At the root of the robot's boom, a side rail crosses above the elbow's cross beam and has to be tied down to it. The beam is solid 25 mm square steel; the rail is 25 mm square steel tube with a 2 mm wall. Their facing sides are 27 mm apart, and both can be welded.

When the elbow actuators push at their peak, up to 3.1 kN comes along the rail, either way. It acts on the rail's axis, 39.5 mm above the beam's top. The joint should stay within the beam's 25 mm width. It is painted with the boom and used outdoors. One per robot, so 25 a year.

The tie is short and stubby, so a plain block of 20 mm square S355 bar, sawn 27 mm long, fills the gap and welds to both neighbours, which are steel too.

The worst stress is at its foot on the beam: 3.1 kN × 39.5 mm = 122 N m, on 20³/6 = 1,333 mm³, gives 92 MPa. At this thickness S355 yields at 345, so there is ample room for a weld that is weaker than the bar.

At 20 mm it leaves 2.5 mm of the beam's face free at front and rear for a fillet weld. It has no holes or machined faces; the saw cut sets the rail's height.

The model, in CadQuery:

```python
"""Rail post."""

import cadquery as cq

TUBE = 25
SIDE_RAIL_Z = 52

length = 20
width = 20
thick = SIDE_RAIL_Z - TUBE

result = cq.Workplane("XY").box(length, width, thick, centered=(True, True, False))
```
